- Job: the lower half of a strut's top mount, bolted up under a car's body. It holds the rubber block that carries the damper's rod.
- Datum: the plane where it meets a flat cover plate, 158 mm across, which lies above it.
- Three M8 body bolts come down on a 130 mm circle into threads on its underside. Three 6 mm rivets join it to the cover on the same circle, midway between them. The cover also has a 4 mm hole, 62 mm from the centre and 30 degrees anticlockwise from a rivet, seen from above; it must go on through this part.
- The rubber block is 66.4 mm across below, 68.4 mm above and 29 mm tall. It must end up 3 mm shorter.
- A 25 mm rod passes through below, and tilts slightly.
- A bearing ring, 73.2 mm in bore, centres on the outside and pushes up at 82 to 104 mm across with 7.6 kN.
- A bump stop's retainer, 55 mm across, is welded underneath and pushes up with about 9 kN.
- Road spray; 100,000 a year.

The largest loads push upwards here, so a drawn cup with a wide flange suits: the flange passes the bearing ring's load straight into cover and body, and the wall carries the bump stop's. At 9 kN the wall sees only 9,000 / (2π x 34.3 x 3) = 14 MPa; the floor, which bends between retainer and wall, is to be tested.

I draw it from 3 mm S355, which also takes the projection welds of nuts and retainer. The inside is 26 mm deep, so the cover squeezes the 29 mm block by the 3 mm asked. The wall leans about 2 degrees to leave the tool and is slightly tighter than the rubber. Its outside leaves the bearing ring about 0.3 mm to centre on.

The floor's 32 mm hole gives the rod 3.5 mm all round for tilting. The flange is 160 mm across, with three 10.5 mm holes for the weld nuts' pilots, three of 6.4 mm for rivets and one of 4 mm to match the cover's. All are pierced after drawing, so that they stay round and in place.

CAD program (CadQuery, mm):

```python
"""Mount cup."""

import math
import cadquery as cq

SHEET, BEND_R = 3, 5  # pressings: thickness, and radius at the middle of the sheet
PLATE_D = 160
CUP_DEPTH = 26
CUP = [(16, -CUP_DEPTH - 1.5), (34.3, -CUP_DEPTH - 1.5), (35.2, -1.5), (PLATE_D / 2, -1.5)]
RIVET_HOLE = 6.4
PLATE_R = 65
RIVETS = (55, 175, 295)
WELD_NUTS = [a + 60 for a in RIVETS]
NUT_HOLE = 10.5
PLATE_HOLES = [(NUT_HOLE, PLATE_R, a) for a in WELD_NUTS] + [(RIVET_HOLE, PLATE_R, a) for a in RIVETS] + [(4, 62, 205)]  # diameter, radius, angle


def polar(r, degrees):
    return r * math.cos(math.radians(degrees)), r * math.sin(math.radians(degrees))


def pressed(line, thickness=SHEET, radius=BEND_R):
    """A round shell from the middle line of its wall."""
    (r_in, z_low), (r_low, _), (r_high, z_high), (r_out, _) = line
    t = thickness / 2
    slope = (r_high - r_low) / (z_high - z_low)
    half_wall = t * math.hypot(1, slope)  # half the wall, measured level

    def wall(z, side):
        return r_low + slope * (z - z_low) + side * half_wall, z

    return (
        cq.Workplane("XZ")
        .polyline([
            (r_in, z_low - t),
            wall(z_low - t, 1),
            wall(z_high - t, 1),
            (r_out, z_high - t),
            (r_out, z_high + t),
            wall(z_high + t, -1),
            wall(z_low + t, -1),
            (r_in, z_low + t),
        ])
        .close()
        .revolve(360, (0, 0, 0), (0, 1, 0))
        # inside of the bends
        .edges("%CIRCLE")
        .filter(lambda e: r_in + 1 < e.radius() < r_out - 1 and z_low < e.Center().z < z_high)
        .fillet(radius - t)
        # outside of the bends
        .edges("%CIRCLE")
        .filter(lambda e: r_in + 1 < e.radius() < r_out - 1 and not z_low < e.Center().z < z_high)
        .filter(lambda e: e.Center().z < z_low or e.Center().z > z_high)
        .fillet(radius + t)
    )


cup = pressed(CUP)
for d, r, angle in PLATE_HOLES:
    cup = cup.faces(">Z").workplane(origin=(0, 0, 0)).pushPoints([polar(r, angle)]).hole(d)

result = cup
```
